A monitor hangs at the back of a rover's sensor tower, between a tray below and a roof plate above. Datum is the centre of the monitor's mounting face; y points to the rear, z up.

The face leans 17° so that the screen looks up at a standing person. It has M4 threads on a 75 mm square. The monitor weighs 0.65 kg. The tray's top is at z = -95, with M3 screws from below at x = ±36, y = 10. The roof's underside is at z = 85, with M3 screws from above at x = ±36, y = -41. A 5.5 mm sensor cable comes down on the centre line from the roof's rear edge and must pass forward of the monitor.

Jolts reach 7 g. Someone may also push the roof sideways with 100 N, and this part should help to brace it. Yearly: 200.

Fixed at both ends, a thin sheet can hold the screen and brace the roof. I fold it from 2 mm 5052-H32, 100 mm wide, with its web leaning 17°. Flanges turn forward under the roof and onto the tray, and have holes for pressed-in M3 nuts, so both rows of screws go in from outside.

Above the middle the web splits into two legs, 28 mm wide, with 44 mm between them for the cable. The upper monitor screws, at x = ±37.5, sit in the legs.

At 7 g the monitor pulls with 45 N. At mid-span that is 2 N m over 37 mm³, about 55 MPa. Sideways the legs bend edge-on: 50 N each over some 75 mm gives only about 14 MPa. The weak spot is the foot flange, which bends flat. If the stand took the whole push alone, 100 N at 180 mm above the tray would make 18 N m, or 250 N at each of the two screws, 72 mm apart. They sit 14 mm from the bend. That is 3.5 N m on some 31 mm of the flange's width, or 21 mm³: about 170 MPa, where 5052-H32 yields at 160 to 190 MPa. So the stand helps to brace the roof, but has no reserve to do it alone: the rest of the tower must carry part of the push.

CAD program (build123d, mm):

```python
"""Monitor stand. VESA 75; spans from the tray to the top plate."""

from math import cos, radians, sin, tan
from build123d import *

ALU = 2
CLEAR = {3: 3.4, 4: 4.5, 5: 5.5, 6: 6.6}
CLINCH_HOLE = {3: 4.2, 4: 5.4, 5: 6.4}
TOP_Z = 419
TRAY_Z = 235
MONITOR_TILT = 17
VESA = 75
MONITOR_Y, MONITOR_Z = 133, 332
STAND_W, STAND_GAP = 100, 44
STAND_TOP_SCREWS, STAND_FOOT_SCREWS = [(-36, 92), (36, 92)], [(-36, 143), (36, 143)]
RIGHT = (-1, 0, 0)
TRAY_TOP = TRAY_Z + ALU


def both(half):
    """A symmetric outline from its +x half."""
    return [*half, *[(-p[0], *p[1:]) for p in reversed(half)]]


def outline(points, radius=0, mode=Mode.ADD):
    """A polygon in the open sketch; a point's third number is the radius of that corner."""
    with BuildSketch(mode=Mode.PRIVATE) as shape:
        Polygon(*[p[:2] for p in points], align=None)
        for x, y, *own in points:
            if corner := (own[0] if own else radius):
                fillet(shape.vertices().sort_by_distance((x, y, 0))[0], corner)
    add(shape.sketch, mode=mode)


def holes(places, diameter, mode=Mode.SUBTRACT):
    with Locations(*places):
        Circle(diameter / 2, mode=mode)


def setback(angle, radius):
    """From the sharp corner of two faces to where their bend begins."""
    return radius * tan(radians(angle) / 2)


def bend_axis(face, a, b, angle, t):
    start, end = face.from_local_coords(a), face.from_local_coords(b)
    return Axis((start + end) / 2 + face.z_dir * (2 * t if angle > 0 else -t), end - start)


def folded(face, a, b, angle, t):
    """The plane of a flange left of the edge a-b: origin in the middle of its root, x along a-b, y away from the bend."""
    axis = bend_axis(face, a, b, angle, t)
    normal = face.z_dir.rotate(Axis((0, 0, 0), axis.direction), angle)
    return Plane(axis.position - normal * (2 * t if angle > 0 else -t), axis.direction, normal)


def bend(face, a, b, angle, t):
    """Adds a bend to the sheet that lies on this plane, and gives the plane of its flange."""
    start, end, up = face.from_local_coords(a), face.from_local_coords(b), face.z_dir * t
    axis = bend_axis(face, a, b, angle, t)
    revolve(Face(Wire.make_polygon([start, end, end + up, start + up])), axis if angle > 0 else axis.reverse(), abs(angle))
    return folded(face, a, b, angle, t)


def flange(plane, width, length, t, radius=0):
    with BuildSketch(plane) as shape:
        outline(both([(width / 2, 0), (width / 2, length, radius)]))
    extrude(shape.sketch, t)


def pierce(plane, places, diameter, depth):
    """Holes from this plane along its normal."""
    with BuildSketch(plane) as shape:
        holes(places, diameter, Mode.ADD)
    extrude(shape.sketch, depth, mode=Mode.SUBTRACT)


def level(z):
    return Plane.XY.offset(z)


MONITOR_BACK = Plane((0, 0, 0), RIGHT, (0, cos(radians(MONITOR_TILT)), sin(radians(MONITOR_TILT))))

t, half, gap, lean = ALU, STAND_W / 2, STAND_GAP / 2, cos(radians(MONITOR_TILT))
top = (TOP_Z - t - MONITOR_Z) / lean - setback(90 - MONITOR_TILT, 2 * t)
low = (TRAY_TOP - MONITOR_Z) / lean + setback(90 + MONITOR_TILT, 2 * t)
web = MONITOR_BACK.offset(-t)
with BuildPart() as stand:
    with BuildSketch(web):
        outline(both([(half, low), (half, top), (gap, top), (gap, 10, 8)]))
        with GridLocations(VESA, VESA, 2, 2):
            Circle(CLEAR[4] / 2, mode=Mode.SUBTRACT)
    extrude(amount=t)
    for a, b in ((-half, -gap), (gap, half)):
        flange(bend(web, (a, top), (b, top), MONITOR_TILT - 90, t), b - a, 19, t, 3)
    flange(bend(web, (half, low), (-half, low), -90 - MONITOR_TILT, t), STAND_W, 21, t, 3)
    for z, screws in ((TOP_Z - 2 * t, STAND_TOP_SCREWS), (TRAY_TOP, STAND_FOOT_SCREWS)):
        pierce(level(z - MONITOR_Z), [(x, y - MONITOR_Y) for x, y in screws], CLINCH_HOLE[3], t)

result = stand.part
```
